- Fixed anchor for the rear eye of the air cylinder that closes a case sealer's side belts.
- It stands on the inside of a vertical 4 mm steel wall.
- Pivot: vertical axis 46 mm from the wall. A shoulder screw with an M8 thread 8 mm long goes in from above.
- Cylinder eye: 14 mm thick. The screw's shoulder seats 7.2 mm below the eye's mid-height.
- The cylinder lies nearly parallel to the wall and swings about 1.5°. Its 55 mm barrel starts 16 mm from the pivot, on one side only.
- Load: up to 1,180 N either way along the cylinder, at every box.
- 200 a year.

This is a small bracket loaded sideways, so I want a long foot on the wall and little else. It is 8 mm S235 plate, laser cut, welded by its edge and powder coated, with the M8 thread tapped through its full thickness.

The barrel decides the outline. On that side the lug stops 14 mm from the pivot, short of the barrel at 16 mm. The foot runs the other way instead, 70 mm from the pivot, so it is 84 mm long and tapers to 28 mm at the tip. Its rounded corners leave 74 mm against the wall, and bending there is 1,180 × 46 / (8 × 74²/6) = 7 MPa.

The twist matters more. The cylinder pulls 11.2 mm above the plate's mid-thickness, which makes 13 N·m. Across the 23 mm and 10 mm of metal left on either side of the hole that is about 26 MPa in shear, still low for mild steel.

CAD program (CadQuery, mm):

```python
"""Anchor lug."""

import cadquery as cq

SHEET = 4
PLATE = 8
FRAME_Y = 390
WEB_Y = FRAME_Y - SHEET
WIDTH_ANCHOR = (70, -340)

reach = WEB_Y + WIDTH_ANCHOR[1]

result = (
    cq.Workplane("XY")
    .polyline([(-70, 0), (14, 0), (14, reach + 14), (-14, reach + 14)])
    .close()
    .extrude(-PLATE)
    .edges("|Z")
    .fillet(3)
    .faces(">Z")
    .workplane(origin=(0, reach, 0))
    .hole(8)
)
```
